- Connects the earth pin in a motor's connector to the connector's metal shell, so that the shell can't become live. The joint must last under vibration.
- Datum: a flat plastic face square to the shell's bore, and the bore's axis.
- Earth pin: 1.8 mm tail on the axis, standing 2.5 out of the face.
- Shell: plated bore, 18.8 mm at 0.2 from the face, narrowing evenly to 18.2 over the next 11.3. It is pushed over the finished contact set.
- Keep clear of two holes for 1.5 mm wires, 1.7 below the axis and 6.2 either side, and of two 1.2 mm tails, 3.1 above it and 6.6 either side.
- 20,000 a year.

The part has to spring, conduct and take solder, which points to tinned phosphor bronze, blanked from 0.6 mm strip and bent on a multi-slide.

A 4 mm eye with a 1.9 mm hole is soldered on the pin's tail. From it a strip 1.8 wide runs to both sides and turns up into two legs. The strip lies 0.65 above the axis, about midway between the wires below and the tails above.

The legs lean out by 10 degrees and reach 9.5 from the axis when free, at 4.6 above the face. The bore pushes each in by about 0.36 mm. Base and leg bend together by about 0.05 mm per newton, so each presses with about 7 N; at the leg's foot that makes 7 × 4.6 / 0.108, or 300 MPa, which hard bronze bears. The tips turn inward to 8.7, so the bore slides over them without catching.

The part in build123d (millimetres):

```python
"""Earth spring. Soldered on the earth pin's tail, it presses both legs into the shell's bore and so bonds the shell.

Z = 0 is the plastic face, and Y points up.
"""

import math
from build123d import *

CONTACTS = {  # pin, its tip behind the mouth (earth meets first), and the end of its body
    "Earth": (1.6, 0.1, 24.3), "Power": (1.6, 2, 18.3), "Auxiliary": (1, 0.2, 24.3), "Signal": (0.6, 1.5, 17),
}
CONTACT_HOLE = 0.3
EARTH_SPRING_T, EARTH_SPRING_W, EARTH_SPRING_R, EARTH_SPRING_ASIDE, EARTH_SPRING_EYE = 0.6, 1.8, 1.2, 0.65, 4
EARTH_SPRING_REACH, EARTH_SPRING_LEGS = 9.6, ((5, 80), (1.8, 120))  # leg and lead-in, as length and angle; each leg presses with 7 N


def polar(radius, angle):
    return radius * math.cos(math.radians(angle)), radius * math.sin(math.radians(angle))


def earth_spring_line():
    """Corners of the spring's outer face, from the eye to one tip."""
    corners = [Vector(EARTH_SPRING_REACH - polar(*EARTH_SPRING_LEGS[0])[0], 0)]
    for leg in EARTH_SPRING_LEGS:
        corners.append(corners[-1] + Vector(*polar(*leg)))
    return [(at.X, at.Y) for at in corners]


def earth_spring_flat(half):
    with BuildSketch() as flat:
        Circle(EARTH_SPRING_EYE / 2)
        with Locations((0, EARTH_SPRING_ASIDE)):
            Rectangle(2 * half, EARTH_SPRING_W)
        fillet([v for v in flat.vertices() if abs(v.X) < EARTH_SPRING_EYE], EARTH_SPRING_T / 2)
    return flat.sketch


EARTH_SPRING_HOLE = CONTACTS["Earth"][0] + CONTACT_HOLE

side = earth_spring_line()
with BuildPart() as spring:
    with BuildSketch(Plane.XZ.offset(-EARTH_SPRING_ASIDE)):
        with BuildLine():
            FilletPolyline(*((-x, z) for x, z in reversed(side)), *side, radius=EARTH_SPRING_R + EARTH_SPRING_T)
            offset(amount=EARTH_SPRING_T, side=Side.LEFT)
        make_face()
    extrude(amount=EARTH_SPRING_W / 2, both=True)
    extrude(earth_spring_flat(EARTH_SPRING_EYE + 1), amount=EARTH_SPRING_T)
    Hole(EARTH_SPRING_HOLE / 2)

result = spring.part
```
